When a delivery robot's battery is flat, staff turn a key at its rear, which pulls two Bowden cables by 9 mm and unlocks both compartments. The part wanted here holds the lock and stops the cables' sheaths. Measured in mm on the rear panel (x up, y sideways, z out from the panel), M4 threads are at (44, 11) and (-44, -11). The lock's axis is at (12, 0); its body is 19 wide with flats 16 apart, and its head must seat close to a cover whose inner face is at z 40. A cam pin at 12 mm radius starts toward -y and ends pointing up, with both wires hooked on at about z 13. The sheaths arrive from below and end in M5 adjusters. The cables pull with up to 40 N together, and the key must stay put once turned. 3,000 a year.

The lock must stand nearly 40 mm off the panel, with a wall below it for the sheaths. A hat section gives both from one strip: 1.5 mm DC01, laser-cut, four bends, zinc plated.

- **Crown:** its face is at z 39.5, 0.5 mm short of the cover. The 19.2 mm hole has flats 16.2 mm apart, so the lock can't turn with the key.
- **Lower wall:** clinch nuts take the two adjusters, at z 11 and 22. With 40 N at mid-span, the 36 mm wide wall sees about 40 × 38/4 = 380 N mm, or 34 MPa beside a nut's hole.
- **Staying put:** the adjusters sit 4 mm to the +y side of the lock's axis. The pin then ends about 6° past dead centre, and the cables' pull holds it there.

The hat's sides are open, so that the wires can be hooked onto the pin after assembly.

CAD program (build123d, mm):

```python
"""Lock bracket. It holds the key lock up to the rear cover, and its lower wall stops the sheaths of both release cables."""

import math
from build123d import *

X, Y, Z = Vector(1, 0, 0), Vector(0, 1, 0), Vector(0, 0, 1)
SIDES = (1, -1)
ON_END = (Align.CENTER, Align.CENTER, Align.MIN)
HALF_L = 245
WALL = 3  # all covers
SHEET = 2
THIN = 1.5
POST = 20
POST_Y = (-145, 190)
BULKHEAD_Y = POST_Y[1] + POST / 2
LOCK_D = 19
LOCK_FLATS = 16
LOCK_PLAY = 0.2
LOCK_BRACKET, LOCK_BRIM, LOCK_X = (68, 36, HALF_L - WALL - 0.5 - BULKHEAD_Y - SHEET), 52, 12
LOCK_SCREWS = [(s * 44, s * 11) for s in SIDES]
ADJUSTER_Z = (11, 22)
ADJUSTER_Y = 4  # beside the lock's axis, so that the turn ends past dead centre, where the key stays
CLEAR = {3: 3.4, 3.5: 4, 4: 4.5, 5: 5.5, 6: 6.6, 8: 9}
CLINCH = {3: (4.2, 6.3, 1.5), 4: (5.4, 7.9, 2), 5: (6.4, 8.7, 2), 6: (8.7, 11, 4)}  # self-clinching nuts: shank, body, height


def slope(degrees):
    return math.tan(math.radians(degrees))


def about(middle, size):
    return middle - size / 2, middle + size / 2


def pins(points, way, d, length, draft=0, mode=Mode.ADD):
    """Round bosses that start at the points with the diameter d and narrow by the draft along way."""
    with Locations(*[Plane(p, z_dir=way).location for p in points]):
        if draft:
            Cone(d / 2, d / 2 - length * slope(draft), length, align=ON_END, mode=mode)
        else:
            Cylinder(d / 2, length, align=ON_END, mode=mode)


def holes(points, way, d, depth, draft=0):
    pins(points, way, d, depth, draft, Mode.SUBTRACT)


def at_z(points, z):
    return [(x, y, z) for x, y in points]


def folded(along, span, points, thick, radius):
    """Sheet that is bent at right angles about one axis: points give its middle line in the other two coordinates, span its extent."""
    k = [abs(v) for v in along].index(1)
    line = [Vector(*p[:k], span[0], *p[k:]) for p in points]
    ways = [(b - a).normalized() for a, b in zip(line, line[1:])]
    lefts = [along.cross(w) * (thick / 2) for w in ways]
    shifts = [lefts[0], *(a + b for a, b in zip(lefts, lefts[1:])), lefts[-1]]
    section = Face(Wire.make_polygon([p + s for p, s in zip(line, shifts)] + [p - s for p, s in zip(line, shifts)][::-1]))
    for p, shift, a, b in zip(line[1:], shifts[1:], ways, ways[1:]):
        inward = shift * a.cross(b).dot(along)
        for corner, r in ((p + inward, radius), (p - inward, radius + thick)):
            section = section.fillet_2d(r, [section.vertices().sort_by_distance(corner)[0]])
    extrude(section, amount=span[1] - span[0], dir=along)


def hat(ys, wall, brim, rim_z, crown_z):
    """A channel with two flanges, along y: the heights are those of the sheet's middle."""
    folded(Y, ys, [(-brim, rim_z), (-wall, rim_z), (-wall, crown_z), (wall, crown_z), (wall, rim_z), (brim, rim_z)], THIN, THIN)


LOCK_STOP_X = -(LOCK_BRACKET[0] + THIN) / 2  # the face that looks toward the cables' sheaths

long, wide, high = LOCK_BRACKET
with BuildPart() as bracket:
    hat(about(0, wide), long / 2, LOCK_BRIM, THIN / 2, high - THIN / 2)
    with BuildSketch(Plane.XY.offset(high)):
        with Locations((LOCK_X, 0)):
            Circle((LOCK_D + LOCK_PLAY) / 2)
            Rectangle(LOCK_FLATS + LOCK_PLAY, wide, mode=Mode.INTERSECT)
    extrude(amount=-THIN, mode=Mode.SUBTRACT)
    holes([(LOCK_STOP_X, ADJUSTER_Y, z) for z in ADJUSTER_Z], X, CLINCH[5][0], THIN)
    holes(at_z(LOCK_SCREWS, 0), Z, CLEAR[4], THIN)

result = bracket.part
```
